- The straight middle of a rod that keeps a robot's wrist level. A cast steel eye closes each end.
- Datum: the first eye's centre. The second lies 1350 mm away.
- Each eye has a round socket, 48.2 mm wide. Its mouth is 150 mm from the eye's centre, its floor 104 mm.
- A jig sets the distance between the eyes while they are joined for good.
- Load along the rod: 35 kN pull or 20 kN push at worst, many times a minute.
- Painted; oily air.
- 150 a year.

Pull and push run along the axis, so a plain round tube is the right form. S235 welds readily to cast steel eyes.

The swing of the load sets the wall, not the pull alone. A tube of 48 mm outside with a wall of 4 mm would suit the sockets, and 35 kN would pull its 553 mm² with only 63 MPa. But the load swings by 35 + 20 = 55 kN many times a minute, which is 99 MPa in such a tube. A fillet weld round a tube in a socket endures a swing of about 30 MPa; at 99 MPa it cracks after some 130,000 strokes, or nine days at ten a minute.

So the tube is 48.3 mm outside, with a wall of 12.5 mm. It has 1406 mm², and swings by 39 MPa. That is still too much for a fillet weld, so the ends are bevelled at 45° and welded through the full wall, on backing rings. Between two equal walls such a weld endures about 50 MPa; against a solid neck it would be only about 40. As a strut of 1350 mm between pivots the tube would buckle at π² × 210,000 × 252,700 / 1350² = 287 kN, more than fourteen times the push.

This tube doesn't fit the sockets. The eyes' designer is asked for necks that end like the tube instead: a flat face 150 mm from the eye's centre, 48.3 mm outside, with a bore of 23.3 mm, 15 mm deep, for the backing ring. The robot's other levelling rod has the same eyes, so its tube has to change with them.

With a root gap of 4 mm at each end, the tube is 1350 − 300 − 8 = 1042 mm long. The gaps let the welding jig set the exact distance between the eyes, and the saw cut needs no fine tolerance.

Sawing to length and bevelling the ends are the only shaping steps. The tube is painted after welding, together with its eyes.

The part in CadQuery (millimetres):

```python
"""Upper rod tube."""

import cadquery as cq

UPPER_ARM = 1350
TUBE_D = 48.3
TUBE_WALL = 12.5
TUBE_START = 154  # the neck's face at 150, and a root gap of 4
BEVEL = 11.5  # at 45 degrees, for a weld through the full wall; leaves an edge of 1 at the bore

outside = TUBE_D
bore = TUBE_D - 2 * TUBE_WALL
z0 = TUBE_START
z1 = UPPER_ARM - TUBE_START

result = (
    cq.Workplane("XY", origin=(0, 0, z0))
    .circle(outside / 2)
    .extrude(z1 - z0)
    .edges("%CIRCLE")
    .chamfer(BEVEL)
    .faces(">Z")
    .workplane()
    .hole(bore)
)
```
